This plate closes the left end of a saltwater fishing reel, carries the spool shaft's left bearing and houses the clicker. Heights are outward from the frame's end face; angles are from the rod tip, turning away from the foot.

- Frame ring: aluminium, bore 65.6 mm, outside 78.6, 9 mm deep. Bearing and bore must share an axis.
- Ball bearing 5 x 11 x 5 mm, from 2 to 7 mm; about 75 N radial.
- Shaft end at 7.4 mm, running on a loose pad 8 mm across and 0.5 thick.
- A 23 mm wheel on the shaft reaches out to 1.6 mm.
- Click button at 70 degrees, sliding from 20 to 17 mm off the axis and stopped at both ends. Shank 5.2 mm thick inside, 5.8 at its head, which sits at 10 mm.
- Flat click spring lying at 1.4 mm, screwed down 17 mm beyond the axis from the button, 4.2 mm to either side, and supported near 25 mm on the button's side.
- Salt spray; 30,000 a year.

The plate has many heights and bosses, and at 30,000 a year a die casting in aluminium A380 gives them in one shot. It is a shallow dome 10 mm deep with a 2 mm wall.

A spigot 2 mm high and 65.54 mm across centres it in the frame's bore. Spigot, rim and bearing seat are machined in one set-up, which keeps the bearing on the spool's axis. Below the bearing a smaller pocket takes the thrust pad, with 2.1 mm of metal behind it.

Four M2.5 screws on a 35.5 mm radius go into the frame's ring, their heads partly sunk. The button's slot is 8.2 mm long for a 5.2 mm shank, so its ends stop the 3 mm travel, and it widens outward with the shank's draft. A pad, a rib and two bosses stop at one height, 1.4 mm, to carry the click spring flat. The rim is stepped back 0.4 mm at the seam. Paint protects it, with the seats masked. There bare aluminium meets the steel bearing and the bronze thrust pad, and salt water would eat it, so the seats must be greased at assembly.

The model, in CadQuery:

```python
"""Left plate."""

from math import cos, pi, radians, sin, tan
import cadquery as cq


def polar(r, angle, about=(0, 0)):
    return about[0] + r * cos(radians(angle)), about[1] + r * sin(radians(angle))


WALL, STOCK, DRAFT, ROOT = 2, 0.4, 2, 0.6
SNUG = 0.01
RIM_R = 40
BORE_R = 32.8
FRAME_W, FRAME_DRAFT = 64.5, 0.6
LEFT_R = RIM_R - FRAME_W * tan(radians(FRAME_DRAFT))
SCREW_D, SCREW_HOLE, SCREW_SEAT = 2.5, 2.9, 5.8
SCREW_CIRCLE = 35.5
BOSS_R = 3.2
SCREW_ANGLES = (45, 135, 225, 315)
LEFT_SCREWS = [polar(SCREW_CIRCLE, a) for a in SCREW_ANGLES]
LEFT_RIM_H, LEFT_EDGE_H, SEAM = 5, 6.3, 0.4
LEFT_H, LEFT_FLAT_R = 10, 20  # its outer face
LEFT_SEAT_H, SPIGOT_H = 5.5, 2
LEFT_BEARING = (5, 6.9, 11)
BEARING_W = 5
LEFT_BEARING_Z = -71.5  # this and PAD_Z are measured from the frame's far end, FRAME_W above the plate's seat
THRUST_PAD, PAD_Z = (8, 0.5), LEFT_BEARING_Z - 0.9  # the shaft's left end runs on it, so that the balls take no thrust
CLICK_AT, CLICK_ANGLE, CLICK_TRAVEL = 20, 70, 3  # the button, switched off
CLICK_SHANK = 5.2
CLICK_PAD_H = 8.6
CLICK_TAIL = 7
CLICK_RING_R = 20
JAW_AT = CLICK_AT + CLICK_TAIL - CLICK_TRAVEL / 2
CLICK_SCREWS = [(JAW_AT - 2 * CLICK_RING_R - 2.5, y) for y in (4.2, -4.2)]

LEFT_BOSS_H = -FRAME_W - LEFT_BEARING_Z - BEARING_W
CLICK_SEAT = CLICK_PAD_H - LEFT_H
CLICK_SLOT = CLICK_AT - CLICK_TRAVEL / 2
CLICK_BOSSES = [polar(y, CLICK_ANGLE + 90, polar(x, CLICK_ANGLE)) for x, y in CLICK_SCREWS]


def pad(length, width, radius):
    return cq.Sketch().rect(length, width).vertices().fillet(radius)


def prism(profile, r, angle, start, end):
    """A profile at radius r on the ray at that angle, widening by the draft from the height start down to end."""
    plane = cq.Plane(origin=(*polar(r, angle), start), xDir=(*polar(1, angle), 0), normal=(0, 0, -1))
    return cq.Workplane(plane).placeSketch(profile).extrude(start - end, taper=-DRAFT)


def pegs(places, r, start, end, draft):
    """Round bosses or holes of radius r at the height start, which widen by the draft down to end."""
    height = start - end
    peg = cq.Solid.makeCone(r, r + height * tan(radians(draft)), height, cq.Vector(0, 0, start), cq.Vector(0, 0, -1))
    return cq.Workplane("XY").pushPoints(places).eachpoint(lambda loc: peg.moved(loc))


def dish(depth, *rim):
    """A shallow dome: a flat, an arc, and the corners of its rim."""
    return (
        cq.Workplane("XZ")
        .moveTo(0, -depth)
        .lineTo(LEFT_FLAT_R, -depth)
        .tangentArcPoint(rim[0], relative=False)
        .polyline([*rim[1:], (0, rim[-1][1])], includeCurrent=True)
        .close()
        .revolve(360, (0, 0, 0), (0, 1, 0))
    )


# z = 0 is its seat on the frame; the dome lies below.
rim, inside, spigot = LEFT_R - 0.5, LEFT_R - WALL - 0.3, BORE_R + STOCK

# a ring rib, whose end is the spigot
rib = (
    cq.Workplane("XZ")
    .polyline([
        (spigot - WALL - 0.2, -LEFT_EDGE_H - 1),
        (spigot + 0.4, -LEFT_EDGE_H - 1),
        (spigot, SPIGOT_H - 0.9),
        (spigot - 0.9, SPIGOT_H),
        (spigot - WALL + 0.3, SPIGOT_H),
    ])
    .close()
    .revolve(360, (0, 0, 0), (0, 1, 0))
)

room = (
    dish(LEFT_H - WALL, (inside - 0.4, -4.4), (inside, STOCK))
    .cut(rib)
    .edges()
    .filter(lambda e: e.Length() > 2 * pi * (LEFT_FLAT_R + 1) and e.startPoint().z < 0)
    .fillet(ROOT)
)
for a in SCREW_ANGLES:
    room = room.cut(prism(pad(9, 8.6, 0.5), SCREW_CIRCLE + 1.5, a, STOCK, -LEFT_H))

part = (
    dish(LEFT_H, (rim - 1.3, -LEFT_EDGE_H), (rim, -LEFT_RIM_H), (LEFT_R, STOCK))
    .cut(room)
    .union(rib)
    .cut(pegs(LEFT_SCREWS, SCREW_SEAT / 2, -LEFT_SEAT_H, -LEFT_H, 3))
)

# bearing boss; the click button's pad and slot, and a rib and two bosses for the click spring
floor = WALL - LEFT_H
part = (
    part.union(pegs([(0, 0)], LEFT_BEARING[2] / 2 + WALL, -LEFT_BOSS_H, 1 - LEFT_H, DRAFT))
    .edges(cq.selectors.BoxSelector((-9, -9, floor - 0.1), (9, 9, floor + 0.1), boundingbox=True))
    .fillet(ROOT)
)
click_pad = pad(CLICK_SHANK + CLICK_TRAVEL + 2 * WALL, CLICK_SHANK + 2 * WALL, 3)
click_slot = cq.Sketch().slot(CLICK_TRAVEL - 0.2, CLICK_SHANK + 0.2)
part = (
    part.union(prism(click_pad, CLICK_SLOT, CLICK_ANGLE, CLICK_SEAT, 1 - LEFT_H))
    .union(prism(pad(WALL, 18, 0.8), JAW_AT - 0.5, CLICK_ANGLE, CLICK_SEAT, 1.5 - LEFT_H))
    .union(pegs(CLICK_BOSSES, BOSS_R - 0.3, CLICK_SEAT, 1 - LEFT_H, DRAFT))
    .cut(prism(click_slot, CLICK_SLOT, CLICK_ANGLE, CLICK_SEAT, -LEFT_H))
)

# the turned seat and spigot, the bearing's bore, the thrust pad's pocket and the screw holes
part = (
    part.cut(cq.Workplane("XY").circle(RIM_R).circle(BORE_R - 0.03).extrude(SPIGOT_H))
    .cut(cq.Workplane("XY", origin=(0, 0, -SEAM)).circle(RIM_R).circle(LEFT_R - SEAM).extrude(SEAM))
    .cut(cq.Workplane("XY").circle((LEFT_BEARING[2] - SNUG) / 2).extrude(-LEFT_BOSS_H - BEARING_W))
    .cut(cq.Workplane("XY").circle(THRUST_PAD[0] / 2 + 0.15).extrude(PAD_Z + FRAME_W))
    .cut(cq.Workplane("XY").pushPoints(LEFT_SCREWS).circle(SCREW_HOLE / 2).extrude(-LEFT_H))
    .cut(cq.Workplane("XY", origin=(0, 0, CLICK_SEAT)).pushPoints(CLICK_BOSSES).circle(SCREW_D / 2).extrude(-5))
)

result = part
```
